A water spigot passes through the side support of a hose reel and must not turn with the drum. This piece holds it against turning, and nothing else: the spigot follows the drum, which can sit 0.5 mm off centre.

Heights count from the floor of a recess in the support's outer face, centred on the spigot.

- Recess: 72.3 × 40.3 mm with round ends, 5 mm deep. Two holes for 4.2 mm tapping screws lie on its long axis, 28 mm either side of the centre.
- Spigot: 21.5 mm square, its corners rounded off to 26.7 mm across, up to 5.5 mm, then a round 22 mm neck for 3 mm, then a 26.4 mm thread. It is already in place when this piece is fitted.
- A 33 mm wide hose connector starts at 5.5 mm.
- Torque: about 1 Nm of friction, and 3 Nm when the connector is tightened by hand.
- Wet, outdoors. 30,000 a year.

The thread is wider than the square behind it is across its flats, so a closed ring could not go on. I make a flat plate with a slot open to one side. It slides across the 22 mm neck, then drops over the square into the recess.

The slot is 22.7 mm wide, 0.6 mm clear of the square on each side. That is more than the drum's 0.5 mm, so the square doesn't jam in the slot. Friction still turns the square until it touches. Off centre, one arm touches first and pushes the spigot sideways, with up to 1 Nm / 7 mm = 140 N, until the other touches too. The spigot's guides on both sides of its seal take that push.

Tightening with 3 Nm turns the square by about 5°, until the ends of its flats press on the slot at points about 14 mm apart: 3 Nm / 14 mm = 214 N. That holds for a centred spigot. Off centre, the arm that touches first takes up to 3 Nm / 7 mm = 430 N until the other touches too, and this push also goes into the spigot's guides. Each arm of the fork has its own screw, through a 4.5 mm hole, so the arms cannot spread.

Glass-filled PA6, 3 mm thick, is stiff enough and stays below the connector. The outline is 72 × 40 mm with round ends and fills the recess, which takes the torque along with the screws. It moulds flat, without slides.

The part in CadQuery (millimetres):

```python
"""Spigot fork. Z counts from the middle of the hose reel, so the recess's floor is at Z = 211."""

import cadquery as cq

WALL = 3
CLEAR = 4.5
SQUARE = 21.5
FORK, FORK_IN, FORK_PLAY, FORK_SCREWS = (72, 40), 211, 0.6, ((0, -28), (0, 28))  # it only keeps the spigot from turning

slot = SQUARE + 2 * FORK_PLAY
mouth = (
    cq.Workplane("XY", origin=(slot / 2, 0, FORK_IN))
    .box(2 * slot, slot, WALL, centered=(True, True, False))
    .edges("|Z")
    .fillet(3)
)
fork = (
    cq.Workplane("XY", origin=(0, 0, FORK_IN))
    .slot2D(*FORK, angle=90)
    .pushPoints(FORK_SCREWS)
    .circle(CLEAR / 2)
    .extrude(WALL)
    .cut(mouth)
)

result = fork
```
